- Drives the hollow input shaft of a robot's base reducer from a toothed belt.
- Datum: the shaft's free lower end; z up.
- Shaft: 30 mm outside, with leads running through it. It has a flat 0.5 mm deep from z = 0 to 14.
- Belt: HTD 5M, 9 mm wide, with its middle at z = 7.5. The motor's pulley has 28 teeth and the ratio is 1:1. That pulley guides the belt's lower edge.
- The reducer's body begins at z = 17. A ring of screw heads, 55 mm across inside, hangs down to z = 11. They are eight M4 heads, 7 mm across, evenly spaced on a 62 mm circle, the first 22.5 degrees from the line to the motor. The belt's two runs pass between them, 1.7 mm clear of the nearest.
- The belt is changed from below, with the reducer in place.
- Torque up to 0.93 N m, speed up to 5000 rpm, both directions.
- Yearly need: 600.

With 28 teeth the tips are 43.4 mm across, and over a 30 mm bore that leaves only 4.5 mm of metal under the grooves. A keyway would eat most of it. One M4 set screw on the shaft's flat is enough: 0.93 N m at 14.5 mm is 64 N. It sits in the root of a groove at mid face, and a 5 mm long screw ends just under the belt.

The toothed face is 10 mm wide for the 9 mm belt. There is one rim, 48 mm across and 1.5 mm thick, at the upper end, where it clears the screw heads by 3.5 mm. The lower end stays open, so a new belt slides on from below, and the other pulley guards that edge.

I turn the blank from 6061-T6 and mill the grooves. Aluminium keeps the fast side light.

CAD program (build123d, mm):

```python
"""Large hollow pulley, drawn upside down: z = 0 is the rim's upper face, 14 mm above the shaft's free lower end, and z points down."""

import math
from collections import namedtuple
from build123d import *

FRONT = Plane.YZ
TOP = Plane.XY
Plug = namedtuple("Plug", "name body corner nose depth pitch amps")
LARGE_PLUG = Plug("Motor plug", body=(14, 10), corner=1, nose=(12.6, 8.4), depth=7, pitch=4.2, amps=9)
Servo = namedtuple("Servo", "watts frame corners pilot pcd screw shaft shaft_length stator brake encoder cap flat plug plug_pitch grams")
SERVO_400 = Servo(400, frame=60, corners=80, pilot=50, pcd=70, screw=5, shaft=14, shaft_length=30, stator=66, brake=32, encoder=22, cap=50, flat=16, plug=LARGE_PLUG, plug_pitch=20, grams=(750, 250, 330, 90))
Hollow = namedtuple("Hollow", "size ratio ring pcd count screw pilot length flange thick output_pcd output_count output_pilot shaft bore shaft_end grams")
REDUCER_1 = Hollow(20, 80, ring=70, pcd=62, count=8, screw=4, pilot=54, length=30, flange=92, thick=17, output_pcd=83, output_count=8, output_pilot=67, shaft=30, bore=21, shaft_end=22, grams=(460, 600, 290))
BELT_PITCH = 5
PITCH_LINE = 0.57
GROOVE_DEPTH, GROOVE_ROOT, GROOVE_FLARE, GROOVE_TIP = 2.2, 1.6, 6, 0.48  # the HTD 5M groove: a round root, flanks that open by 6 degrees, round tips
Wheel = namedtuple("Wheel", "teeth face rim")
LARGE_WHEEL = Wheel(28, 10, 1.5)
KEY = 5
KEYWAY = 2.3


def polar(radius, angle, about=(0, 0)):
    return (about[0] + radius * math.cos(math.radians(angle)), about[1] + radius * math.sin(math.radians(angle)))


def rectangle(size, radius, at=(0, 0)):
    return [(at[0] + u * size[0] / 2, at[1] + v * size[1] / 2, radius) for u, v in ((1, 1), (-1, 1), (-1, -1), (1, -1))]


def outline(corners):
    """A polygon whose corners (x, y, radius) are rounded."""
    with BuildSketch() as sketch:
        Polygon(*[c[:2] for c in corners], align=None)
        for corner in corners:
            if len(corner) > 2:
                fillet(sketch.vertices().sort_by_distance((*corner[:2], 0))[0], corner[2])
    face = sketch.face()
    return face if face.normal_at().Z > 0 else -face


def revolved(*profile):
    """A solid of revolution about z through points (diameter, z)."""
    with BuildPart() as part:
        with BuildSketch(Plane.XZ):
            Polygon(*[(d / 2, z) for d, z in profile], align=None)
        revolve(axis=Axis.Z)
    return part.part


def place(shape, plane, points=((0, 0),), mode=Mode.ADD):
    with Locations(plane), Locations(*[tuple(p[:2]) for p in points]):
        add(shape, mode=mode)


def rod(plane, d, start, end, points=((0, 0),), mode=Mode.ADD):
    place(Solid.make_cylinder(d / 2, end - start), plane.offset(start), points, mode)


def prism(plane, corners, start, end, mode=Mode.ADD):
    place(Solid.extrude(outline(corners), (0, 0, end - start)), plane.offset(start), mode=mode)


def tips(wheel):
    return round(wheel.teeth * BELT_PITCH / math.pi - 2 * PITCH_LINE, 2)


def wheel_length(wheel):
    return wheel.face + wheel.rim


def rim_size(wheel):
    return round(tips(wheel) + 4.5)


def pulley_profile(wheel, bore):
    end = wheel_length(wheel)
    return [(bore + 0.6, 0), (rim_size(wheel), 0), (rim_size(wheel), wheel.rim), (tips(wheel), wheel.rim), (tips(wheel), end - 0.3), (tips(wheel) - 0.6, end),
            (bore + 0.6, end), (bore, end - 0.3), (bore, 0.3)]


def set_screw(wheel):
    return 4 if wheel is LARGE_WHEEL else 3


def groove_arcs(wheel):
    """The middle of a groove's root on x, and the middle of the round tip beside it."""
    root, land = tips(wheel) / 2 - GROOVE_DEPTH + GROOVE_ROOT, tips(wheel) / 2 - GROOVE_TIP
    aside = root * math.sin(math.radians(GROOVE_FLARE)) - GROOVE_ROOT - GROOVE_TIP
    return (root, 0), polar(land, GROOVE_FLARE - math.degrees(math.asin(aside / land)))


def groove_points(wheel, cutter=0):
    """One side of a groove, or the path of a cutter of this radius along it: where it leaves the land, and the two ends of its flank."""
    root, tip = groove_arcs(wheel)
    return polar(tips(wheel) / 2 + cutter, math.degrees(math.atan2(tip[1], tip[0]))), polar(GROOVE_TIP + cutter, GROOVE_FLARE - 90, tip), polar(GROOVE_ROOT - cutter, GROOVE_FLARE + 90, root)


wheel = LARGE_WHEEL
bore = REDUCER_1.shaft

(land, top, foot), middle = groove_points(wheel), wheel.rim + wheel.face / 2
with BuildSketch() as groove:
    with BuildLine():
        Polyline((tips(wheel) / 2 + 1, 0), (tips(wheel) / 2 + 1, land[1]), land)
        RadiusArc(land, top, GROOVE_TIP)
        Line(top, foot)
        RadiusArc(foot, (tips(wheel) / 2 - GROOVE_DEPTH, 0), -GROOVE_ROOT)
        mirror(about=Plane.XZ)
    make_face()
with BuildPart() as part:
    add(revolved(*pulley_profile(wheel, bore)))
    with BuildSketch(Plane.XY.offset(wheel.rim)):
        with PolarLocations(0, wheel.teeth):
            add(groove.face())
    extrude(amount=wheel.face, dir=(0, 0, 1), mode=Mode.SUBTRACT)
    if bore == SERVO_400.shaft:
        prism(TOP, [p[:2] for p in rectangle((bore / 2 + KEYWAY, KEY), 0, ((bore / 2 + KEYWAY) / 2, 0))], 0, wheel_length(wheel), Mode.SUBTRACT)
    rod(FRONT, set_screw(wheel), 0, tips(wheel) / 2, [(0, middle)], Mode.SUBTRACT)

result = part.part
```
